- Base of a two-handed bench plane; its underside slides on wood. Datum: underside, at the line where the 45° blade bed meets it; + is forward.
- Blade: 50.8 mm wide, emerges at +2.8, shifts +1.2/−0.8, skews 1.5°.
- Blade seat: feet 4 mm up (−5 to −15) and 19 mm up (behind −30); two 7/32-20 screws at −37, ±13 sideways, reaching 8.4 mm below the upper foot; central notch 6.4 wide, 13.5 high, for guidance. Its 1/4-24 adjusting screw enters at −54, 11 up, head leaning up 8°.
- Knob at +46: 29 mm foot, 5.5 up; socket 14.5 x 12.5 deep; upright 7/32-20 rod.
- Handle: foot 24.5 wide, −109 to −179, 11 up; sockets 12.3 x 10 deep at −161, 5.3 x 4 at −122; 7/32-20 rod leaning 27° forward.
- Loads: handle 200 N forward; knob 150 N down, 100 N forward.
- Within 280 x 70 mm; 20,000 yearly.

The piece must be stiff and carry many seats, and 20,000 a year repays the patterns, so it is sand cast in grey iron. Sole, sides, seats and handle boss are then machined.

The mouth is 54.4 mm wide, to let the blade skew, and leaves only 4 mm of sole at each side. With 150 N on the knob and support at toe and heel, the moment there is about 2.6 N m. Strips of 4 x 3.2 mm would see 190 MPa. Cheeks about 41 mm high at their peak, and 29 mm at the mouth, bring it to 3 MPa. They thin upwards from 3.9 to 2.9 mm, which gives the mould its draft. A cross rib ties them ahead of the mouth.

Raised pads keep the milling for the blade seat small, and a 6 mm rib enters its notch. Behind the mouth a 45° ramp carries on the bed when the seat is right back. Spigots of 12 mm give both rods 8 mm of thread. A ring centres the knob's foot loosely; the rear spigot and a 5 mm pip stop the handle turning.

CAD program (CadQuery, mm):

```python
"""Body."""

from math import atan2, cos, pi, radians, sin, sqrt, tan
import cadquery as cq

ROD_20 = (5.56, 1.27)
QUARTER_24 = (6.35, 1.058)
DRAFT = 2


def both_sides(half):
    """A symmetric outline from its right half. A corner is (x, y), or (x, y, radius) where it is rounded."""
    return [*half, *[(-x, *rest) for x, *rest in reversed(half)]]


def raised(plane, amount):
    """A plane moved along its normal."""
    return cq.Plane(plane.toWorldCoords((0, 0, amount)), plane.xDir, plane.zDir)


WIDTH, FLOOR, INSIDE = 62.5, 3.2, 54.6
TOE, HEEL, END_SAG, TAIL = 70, -169, 10, -179
CHEEK = [(HEEL + END_SAG + 0.5, 9, 4), (-88, 11, 110), (-26, 49, 43), (27, 14, 70), (TOE - END_SAG - 0.5, 8.5, 4)]
MOUTH_FRONT, MOUTH_BACK, MOUTH_W, THROAT = 4.2, -2.6, 54.4, 2
MOUTH_R = 1.8  # the cutter rounds the mouth's corners
RIB_Y, RIB_T, RIB_H = 17.5, 4.5, 18
KNOB_Y, KNOB_Z, RING_D, RING_H = 46, 5.5, 37, 8.5
SPIGOT_D, KNOB_SPIGOT, HANDLE_SPIGOT = 12, 17, 16
BOSS_FRONT, BOSS_W, BOSS_Z = -108, 25, 11
PIP_Y, PIP_D, PIP_H = -122, 5, 3
PAD_Z, PAD_Y, PAD_W, PAD_H = 4, -16, 44, 1.5
SEAT_Z, SEAT_FRONT, SEAT_BACK, SEAT_W, SEAT_WALL = 19, -31.5, -54, 41, 6
GUIDE_W, GUIDE_H, GUIDE_NOSE = 6, 12, -11
FROG_SCREW_X = 13
FROG_SCREW_Y = -37
ADJUSTER_Z, ADJUSTER_TILT, FROG_TRAVEL = 11, 8, (-0.8, 1.2)
RAMP = FROG_TRAVEL[0]  # with the frog right back, the ramp behind the mouth carries on its bed to the heel of the bevel
KNOB_FOOT = 29
KNOB_PLAY = 0.8
LEAN = 27
HANDLE_NUT = (-119, 96.5)
ROD_GRIP = 8
LEANING = cq.Plane((0, *HANDLE_NUT), (1, 0, 0), (0, sin(radians(LEAN)), cos(radians(LEAN))))
ADJUSTING = cq.Plane((0, SEAT_BACK, ADJUSTER_Z), (1, 0, 0), (0, -cos(radians(ADJUSTER_TILT)), sin(radians(ADJUSTER_TILT))))
HANDLE_ROD_RUN = (HANDLE_NUT[1] - HANDLE_SPIGOT) / cos(radians(LEAN))
SOCKET_Y = round(raised(LEANING, -HANDLE_ROD_RUN).origin.y) - 1
BODY_TAPS = [
    (ROD_20, cq.Plane((0, KNOB_Y, KNOB_SPIGOT)), ROD_GRIP),
    (ROD_20, raised(LEANING, -HANDLE_ROD_RUN), ROD_GRIP),
    *[(ROD_20, cq.Plane((side * FROG_SCREW_X, FROG_SCREW_Y, SEAT_Z)), 10.5) for side in (1, -1)],
    (QUARTER_24, raised(ADJUSTING, 1), 14),
]
UP = (True, True, False)


def rounded(corners):
    """A face through corners, rounded where they have a radius."""
    sketch = cq.Sketch().face(cq.Wire.makePolygon([c[:2] for c in corners], close=True))
    for x, y, radius in (c for c in corners if len(c) == 3):
        sketch = sketch.reset().vertices(cq.selectors.NearestToPointSelector((x, y, 0))).fillet(radius)
    return sketch.reset()


def across(corners, width):
    """A side view (y, z), extruded evenly to both sides."""
    return cq.Workplane("YZ", origin=(-width / 2, 0, 0)).placeSketch(rounded(corners)).extrude(width)


def turned(corners):
    """A half section (r, z), revolved."""
    return cq.Workplane("XZ").placeSketch(rounded(corners)).revolve(360, (0, 0, 0), (0, 1, 0))


def wall(y, thick, high):
    """A drafted wall from cheek to cheek, rounded on top and filleted to the floor."""
    half = [(thick / 2 + 3, 1), (thick / 2 + 3, FLOOR), (thick / 2, FLOOR, 2.5), (thick / 2 - 0.5, high, 1.6)]
    return across(both_sides(half), INSIDE + 4).translate((0, y, 0))


def boss(width, back, front, corner, high):
    """A drafted boss, filleted to the floor."""
    foot = cq.selectors.BoxSelector((-width / 2 - 1, back - 1, FLOOR - 0.1), (width / 2 + 1, front + 1, FLOOR + 0.1))
    return (
        cq.Workplane("XY", origin=(0, (back + front) / 2, FLOOR))
        .placeSketch(cq.Sketch().rect(width, front - back).vertices().fillet(corner).reset())
        .extrude(high - FLOOR, taper=DRAFT)
        .union(cq.Workplane("XY").box(width + 6, 400, FLOOR, centered=UP))
        .edges(foot)
        .fillet(2)
    )


def body_plan(z, inset):
    """The outline at height z, its arcs drawn in by inset. The sides stand wide of the body's own."""
    end_r, tail_r, corner_r = ((WIDTH / 2) ** 2 + END_SAG**2) / (2 * END_SAG), BOSS_W / 2 + 0.8, 5
    toe_y, heel_y, tail_y = TOE - end_r, HEEL + end_r, TAIL + BOSS_W / 2

    # Centre of the rounded corner between heel and tail, seen from the tail's centre
    gap = heel_y - tail_y
    y = ((tail_r + corner_r) ** 2 - (end_r + corner_r) ** 2 + gap**2) / (2 * gap)
    x = sqrt((tail_r + corner_r) ** 2 - y**2)
    side, heel_end, tail_end = radians(40), atan2(x, gap - y), atan2(x, -y)

    def at(centre_y, radius, angle):
        return ((radius - inset) * sin(angle), centre_y - (radius - inset) * cos(angle))

    middle = (side + heel_end) / 2
    return (
        cq.Workplane("XY", origin=(0, 0, z))
        .moveTo(*at(toe_y, end_r, side - pi))
        .threePointArc((0, TOE - inset), at(toe_y, end_r, pi - side))
        .lineTo(*at(heel_y, end_r, side))
        .threePointArc(at(heel_y, end_r, middle), at(heel_y, end_r, heel_end))
        .tangentArcPoint(at(tail_y, tail_r, tail_end), relative=False)
        .threePointArc((0, tail_y - tail_r + inset), at(tail_y, tail_r, -tail_end))
        .tangentArcPoint(at(heel_y, end_r, -heel_end), relative=False)
        .threePointArc(at(heel_y, end_r, -middle), at(heel_y, end_r, -side))
        .close()
        .val()
    )


def body_casting():
    """The body before mouth and holes are cut."""
    side_view = [(HEEL + END_SAG, 0), *CHEEK, (TOE - END_SAG, 0)]
    inner_face = cq.Plane((INSIDE / 2, 0, 0), (0, 1, 0), (1, 0, -tan(radians(1.5))))
    cheek = cq.Workplane(inner_face).placeSketch(rounded(side_view)).extrude(8)
    cheek = cheek.faces("<X").edges("not <Z").fillet(2)
    cheek = cheek.union(
        cq.Workplane("XZ", origin=(0, TOE - END_SAG - 5, 0))
        .placeSketch(rounded([(INSIDE / 2 - 2.5, FLOOR), (INSIDE / 2, FLOOR, 2), (INSIDE / 2 + 0.4, FLOOR + 2.5), (INSIDE / 2 + 0.4, 1)]))
        .extrude(TOE - HEEL - 2 * END_SAG - 10)
    )

    # Floor, cheeks and cross rib
    body = cq.Workplane("XY").box(WIDTH + 16, 400, FLOOR, centered=UP)
    body = body.union(cheek).union(cheek.mirror("YZ"))
    body = body.union(wall(RIB_Y, RIB_T, RIB_H).intersect(across(side_view, WIDTH)))

    # Knob ring and spigot
    ring = turned([(0, 0), (RING_D / 2 + 3, 0), (RING_D / 2 + 3, FLOOR), (RING_D / 2, FLOOR, 2.5), (RING_D / 2 - 0.4, RING_H, 1.6), (KNOB_FOOT / 2 + KNOB_PLAY + 0.2, RING_H, 0.8),
                   (KNOB_FOOT / 2 + KNOB_PLAY, KNOB_Z), (SPIGOT_D / 2 + 0.4, KNOB_Z, 0.6), (SPIGOT_D / 2, KNOB_SPIGOT), (0, KNOB_SPIGOT)])
    body = body.union(ring.translate((0, KNOB_Y, 0)))

    # Handle boss, with its hollow, and the milled pip and spigot that locate the handle
    body = body.union(boss(BOSS_W + 0.6, TAIL - 0.3, BOSS_FRONT + 0.3, BOSS_W / 2, BOSS_Z))
    flare = 2 * BOSS_Z * tan(radians(4))
    hollow = (
        cq.Workplane("XY", origin=(0, (PIP_Y + SOCKET_Y) / 2 + 2, FLOOR))
        .slot2D(25, 15, 90)
        .workplane(offset=BOSS_Z)
        .slot2D(25 + flare, 15 + flare, 90)
        .loft(ruled=True)
        .faces("<Z")
        .edges()
        .fillet(2.5)
    )
    body = body.cut(hollow)
    body = body.union(cq.Workplane("XY", origin=(0, PIP_Y, BOSS_Z)).circle(PIP_D / 2).extrude(PIP_H))
    spigot = (
        cq.Workplane("XY", origin=(0, SOCKET_Y, BOSS_Z))
        .circle(SPIGOT_D / 2)
        .extrude(12)
        .cut(cq.Workplane(raised(LEANING, -HANDLE_ROD_RUN)).rect(40, 40).extrude(20))
    )
    body = body.union(spigot)

    # Frog seat: cross wall, and block with two pads
    body = body.union(wall(SEAT_BACK + SEAT_WALL / 2 - 0.5, SEAT_WALL, SEAT_Z - PAD_H - 0.5))
    body = body.union(boss(SEAT_W, SEAT_BACK, SEAT_FRONT, 6, SEAT_Z - PAD_H))
    pad = cq.Sketch().rect(13, SEAT_FRONT - SEAT_BACK - 2).vertices().fillet(5).reset()
    for side in (1, -1):
        body = body.union(
            cq.Workplane("XY", origin=(side * FROG_SCREW_X, (SEAT_FRONT + SEAT_BACK) / 2, SEAT_Z - PAD_H))
            .placeSketch(pad)
            .extrude(PAD_H, taper=DRAFT)
        )

    # The throat that slopes down to the mouth, the front pad and the guide rib
    lip = -THROAT - MOUTH_BACK
    body = body.cut(across([(-THROAT - 10, 10), (MOUTH_BACK, lip), (MOUTH_FRONT, lip), (MOUTH_FRONT + 2, 10)], MOUTH_W))
    body = body.union(
        cq.Workplane("XY", origin=(0, (PAD_Y + MOUTH_BACK + 1) / 2, 0))
        .rect(PAD_W, MOUTH_BACK + 1 - PAD_Y)
        .extrude(PAD_Z, taper=DRAFT)
    )
    body = body.union(across([(GUIDE_NOSE, FLOOR), (GUIDE_NOSE, GUIDE_H - 4), (GUIDE_NOSE - 4, GUIDE_H), (SEAT_FRONT - 2, GUIDE_H), (SEAT_FRONT - 2, FLOOR)], GUIDE_W))

    # The plan, with drafted ends and upright sides
    plan = cq.Workplane(obj=cq.Solid.makeLoft([body_plan(0, 0), body_plan(60, 60 * tan(radians(1.5)))], True))
    plan = plan.intersect(cq.Workplane("XY").box(WIDTH, 400, 60, centered=UP))
    return body.intersect(plan)


body = body_casting()
body = body.cut(
    cq.Workplane("XY", origin=(0, (MOUTH_FRONT + MOUTH_BACK) / 2, 0))
    .box(MOUTH_W, MOUTH_FRONT - MOUTH_BACK, FLOOR, centered=UP)
    .edges("|Z")
    .fillet(MOUTH_R)
)
body = body.cut(across([(RAMP - PAD_Z, PAD_Z), (RAMP - 1, 1), (0, PAD_Z)], PAD_W))  # the ramp
for (d, _), mouth, depth in BODY_TAPS:
    body = body.cut(cq.Workplane(mouth).circle(d / 2).extrude(-depth))

result = body
```
